Inside a bait boat's ABS hull, one part has to support the rudder tube, seal the hull round it and carry the steering servo.

Datum: the rudder's axis at the inner face of the flat keel; x to starboard, y forward, z up.

- Rudder tube: 8 diameter, from z -1.1 to 76.9, through a hull hole of 8.2.
- Servo output: at y 48, parallel to the rudder. Underside of its ears: z 72.8.
- Servo case: 40.4 x 20, centred at x -10.1, reaching 26.7 below the ears. Screw pattern 49.5 x 10, for 3.5 mm tapping screws. The lead leaves the starboard end at z 50, in a boot that stands out 4.5.
- Laden water outside: about z 60.
- Free floor: y -24 to 76, x ±50.

The link, at z 92, can pull with 78 N when the servo stalls at full rudder; the blade adds 19 N sideways. The servo must come out with its lead attached. Plan on 300 a year.

The distance from rudder to servo sets the linkage, so one piece should hold both. Its ribs and lugs would need several cut parts, whereas a printer makes them together. Solid ABS also glues well to the ABS hull.

A 74 x 80 base, 3 thick, gives a broad glue area round the hull's hole. From it rises a 16 mm tower, 66 high, so its top is about 6 above the laden water. The 8.2 bore leaves 0.1 all round for potting the tube, with a lead-in at the top.

Side gussets brace the tower to the base, and a 50 mm high web ties it to a cross wall behind the servo. Up to that height the web takes the link's 78 N; above it, tower and tube carry the load alone.

Two lugs take the servo's ears, 41 apart for the 40.4 case. They are open toward the bow, so servo and lead slide out together. Their undersides slope at 45 degrees and print without support. The screw pilots are 2.8 x 12.

The part in FreeCAD (millimetres):

```python
"""Rudder block. Carries the rudder tube above the waterline, shuts the hull's hole round it, and holds the servo a link's length ahead."""

import FreeCAD as App
import Part
from FreeCAD import Vector

SIDES = (1, -1)  # starboard, port
HULL_WALL = 2.5
BOND = 0.1  # glue line
LEAD_IN = 0.6
PILOT_D = 2.8
PILOT_DEPTH = 12
KEEL_Z, KEEL_FALL = 143, 1.6  # the keel deepens forward
KEEL = App.Placement(Vector(0, 0, KEEL_Z), App.Rotation(Vector(1, 0, 0), -KEEL_FALL))  # underside of the flat keel plank
BED = KEEL * App.Placement(Vector(0, 0, HULL_WALL + BOND), App.Rotation())  # what is glued into the hull stands on this
LINK_L = 48
LEVER_T = 8
SERVO_L = 40.4
SERVO_W = 20
SERVO_AXIS = 10.1
EAR_PITCH = (49.5, 10)
HORN_TOP = 17
SERVO_MID = SERVO_AXIS - SERVO_L / 2
EAR_HOLES = [(SERVO_MID + i * EAR_PITCH[0] / 2, j * EAR_PITCH[1] / 2) for i in SIDES for j in SIDES]
SERVO_PLAY = 0.3
TUBE_D = 8
GLAND_HEAD = (11, 4)
THRUST_T, END_PLAY = 0.8, 0.1
RUDDER_Y = 50
RUDDER_TUBE_Z = 1.5
RUDDER_TUBE_L = 78
RUDDER = KEEL * App.Placement(Vector(0, RUDDER_Y, 0), App.Rotation())
TILLER_Z = RUDDER_TUBE_Z + RUDDER_TUBE_L + GLAND_HEAD[1] + THRUST_T + END_PLAY
STEERING = RUDDER * App.Placement(Vector(0, LINK_L, TILLER_Z + LEVER_T - HORN_TOP), App.Rotation())  # the servo stands on the rudder block, its lead to starboard
TOWER_D, TOWER_H, TOWER_BASE, GUSSET_W, GUSSET_H, BASE_T = 16, 66, (74, 80), 48, 50, 3
LUG_W, LUG_H = 13, 13  # under the servo's ears


def mirrored(half):
    return half + [(-x, y) for x, y in half[::-1]]


def upright_plate(outline, y, thickness):
    """Extrudes an (x, z) outline from y towards +y."""
    points = [Vector(x, y, z) for x, z in outline]
    return Part.Face(Part.makePolygon(points + points[:1])).extrude(Vector(0, thickness, 0))


(width, length), top = TOWER_BASE, (BED.inverse() * STEERING).Base.z
near, back = SERVO_L / 2 + SERVO_PLAY, LINK_L - SERVO_W / 2 - SERVO_PLAY
far = near + LUG_W

base = Part.makeBox(width, length, BASE_T, Vector(SERVO_MID - width / 2, -TOWER_D, 0))
base = base.makeFillet(5, [e for e in base.Edges if abs(e.Length - BASE_T) < 1e-6])
tower = Part.makeCylinder(TOWER_D / 2, TOWER_H)
gusset = upright_plate(mirrored([(GUSSET_W / 2, BASE_T), (TOWER_D / 2 - 1, GUSSET_H)]), -BASE_T / 2, BASE_T)
web = Part.makeBox(BASE_T, back, GUSSET_H, Vector(-BASE_T / 2, 0, 0))
wall = Part.makeBox(2 * far, BASE_T, top, Vector(SERVO_MID - far, back - BASE_T, 0))
lug = [(near, top), (far, top), (far, 0), (far - BASE_T, 0), (far - BASE_T, top - LUG_H - LUG_W + BASE_T), (near, top - LUG_H)]
lugs = [upright_plate([(SERVO_MID + s * x, z) for x, z in lug], back, SERVO_W) for s in SIDES]
block = base.multiFuse([tower, gusset, web, wall] + lugs).removeSplitter()

bore_r = TUBE_D / 2 + BOND
holes = [
    Part.makeCylinder(bore_r, TOWER_H),
    Part.makeCone(bore_r, bore_r + LEAD_IN, LEAD_IN, Vector(0, 0, TOWER_H - LEAD_IN)),
]
for x, y in EAR_HOLES:
    holes.append(Part.makeCylinder(PILOT_D / 2, PILOT_DEPTH, Vector(x, LINK_L + y, top - PILOT_DEPTH)))
for hole in holes:
    block = block.cut(hole)

result = block.removeSplitter()
Part.show(result)
```
